- Covers the opening between two gripper jaws, over the moving wedge.
- Datum: centre of the housing's jaw face; X along the jaws, Z outward toward the fingers.
- Housing recess: 27.2 x 28.2 mm, corners R4.5, floor at Z -1.
- Threads in that floor: M3 at X ±9, Y ±10, 3.75 mm deep.
- Beneath: the jaws slide at Z -1.3, and the wedge comes up to Z -1.5.
- Above: fingers pass at Z 1.4 and must not touch plate or screws.
- No working load; clean, dry indoor air and some grease.
- 1,000 needed each year.

Nothing loads this cover, but it has to fit between sliding jaws below and fingers above. That leaves 2.4 mm from the recess floor to the fingers.

I take 2 mm stainless sheet, which needs no coating. It takes the whole 1.7 mm head of a countersunk M3 screw and still lies 0.4 mm below the fingers. M3 x 5 screws then reach 3 mm into the housing, short of the thread's end.

The outline is laser-cut to 27 x 28 mm with R4.5 corners, which leaves 0.1 mm a side in the recess. The 3.3 mm holes are drilled and countersunk to 6.4 mm in a jig, and tumbling takes off the burrs. The underside is flat, so nothing reaches toward the jaws or the wedge.

The part in CadQuery (millimetres):

```python
"""Top plate. Its origin is the middle of its underside, which lies on the recess floor at Z -1 of the housing's datum; Z points outward here too."""

import cadquery as cq

SUNK_HEAD = {3: 1.7, 4: 2.3}
PLATE_LENGTH, PLATE_WIDTH, PLATE_R = 27, 28, 4.5
PLATE_THICKNESS = 2
PLATE_SCREW = 3
PLATE_HOLE = 3.3
PLATE_SCREW_X, PLATE_SCREW_Y = 9, 10
PLATE_HOLES = [(i * PLATE_SCREW_X, j * PLATE_SCREW_Y) for i, j in ((1, 1), (-1, 1), (-1, -1), (1, -1))]


def countersink(size):
    """The mouth of a 90 degree seat that takes the whole height of the head."""
    return size + 2 * SUNK_HEAD[size]


plate = (
    cq.Workplane("XY")
    .box(PLATE_LENGTH, PLATE_WIDTH, PLATE_THICKNESS, centered=(True, True, False))
    .edges("|Z")
    .fillet(PLATE_R)
    .faces(">Z")
    .workplane(origin=(0, 0, PLATE_THICKNESS))
    .pushPoints(PLATE_HOLES)
    .cskHole(PLATE_HOLE, countersink(PLATE_SCREW), 90)
)

result = plate
```
